- Carries a nozzle's drop tube under a drone's motor, and is taken off whenever the tube is damaged.
- Datum: the motor's axis at the arm's underside; x outward, z up.
- Above: a block 24 mm wide, its underside at z = -22, with 3.3 mm cross holes at x = 18 and 25.5, z = -16. Motor screw heads stick out past the block's sides down to z = -8 and must stay free.
- Below: the drop tube, 18 mm across, centred on the axis. Its top face sits at z = -48, held by one M5 screw from above.
- A 20 N push from any side at the nozzle tip, z = -288.
- Wet with spray.
- 1,200 a year.

The tube hangs on the motor's axis, but the bolts are 18 to 25.5 mm further out. A flat cheek with an ear bridges that offset, and two of them joined by a floor make a fork. It is cut from sheet and bent twice.

I use 3 mm 5052-H32, bent to an inside radius of 3 mm. The cheeks stand 24.2 mm apart, 0.2 mm more than the block, so the bolts close them on it. Between the bends the floor's underside is flat for 30.2 - 2 × 6 = 18.2 mm, just enough for the tube's top.

Their top edge is at z = -9, 1 mm below the motor screws' heads. The ears reach x = 30; below z = -23 the cheeks narrow to 18 mm, the tube's width. A push along the arm bends them there with 20 × 265 = 5.3 N m, or 16 N/mm². At the bolts, 7.5 mm apart, each hole takes 363 N on 3 x 3 mm: 40 N/mm². Pushed across the arm, each cheek takes 176 N. In the floor, 8.9 mm out from the screw's head, this gives 176 × 8.9 / (18 × 3² / 6) = 58 N/mm²; the nearer hole takes 176 × 25.5 / 7.5 = 598 N, or 66 N/mm². The floor sees most from a push along the arm, which twists it: 20 × 240 / 2 = 2,400 N mm in each half gives 2,400 / (0.299 × 18 × 3²) = 49.5 N/mm² in shear, as hard on it as 49.5 × √3 = 86 N/mm² in tension. The alloy yields at about 190, but the sheet is guaranteed only to 160.

That twist sets the sheet's thickness. In 2 mm it would count as 187 N/mm², 17% over what the sheet is sure to bear, and the fork might stay bent.

The model, in CadQuery:

```python
"""Drop fork."""

import cadquery as cq

M3_CLEAR = 3.4
M5_CLEAR = 5.5
BLOCK_W = 24
FORK_T, FORK_W, FORK_TOP, FORK_DROP, FORK_EAR_X, FORK_EAR_LOW, FORK_BEND_R = 3, 18, -9, 48, 30, -23, 3
FORK_BOLT_XS, FORK_BOLT_Z = (18, 25.5), -16
FORK_GAP = BLOCK_W + 0.2

channel = (
    cq.Workplane("XY", origin=(0, 0, -FORK_DROP))
    .box(2 * (FORK_EAR_X + 1), FORK_GAP + 2 * FORK_T, FORK_DROP, centered=(True, True, False))
    .faces("<Z").edges("|X").fillet(FORK_BEND_R + FORK_T)
)
gap = (
    cq.Workplane("XY", origin=(0, 0, FORK_T - FORK_DROP))
    .box(2 * (FORK_EAR_X + 2), FORK_GAP, FORK_DROP, centered=(True, True, False))
    .faces("<Z").edges("|X").fillet(FORK_BEND_R)
)

cheek = (
    cq.Workplane("XZ")
    .polyline([
        (-FORK_W / 2, -FORK_DROP - 1),
        (FORK_W / 2, -FORK_DROP - 1),
        (FORK_W / 2, FORK_EAR_LOW),
        (FORK_EAR_X, FORK_EAR_LOW),
        (FORK_EAR_X, FORK_TOP),
        (-FORK_W / 2, FORK_TOP),
    ])
    .close()
    .extrude(FORK_GAP, both=True)
    .edges("|Y and (not <Z)").fillet(2)
)
bolts = (
    cq.Workplane("XZ")
    .pushPoints([(x, FORK_BOLT_Z) for x in FORK_BOLT_XS])
    .circle(M3_CLEAR / 2)
    .extrude(FORK_GAP, both=True)
)

fork = channel.cut(gap).intersect(cheek).cut(bolts)
fork = fork.faces("<Z").workplane(origin=(0, 0, 0)).hole(M5_CLEAR)

result = fork
```
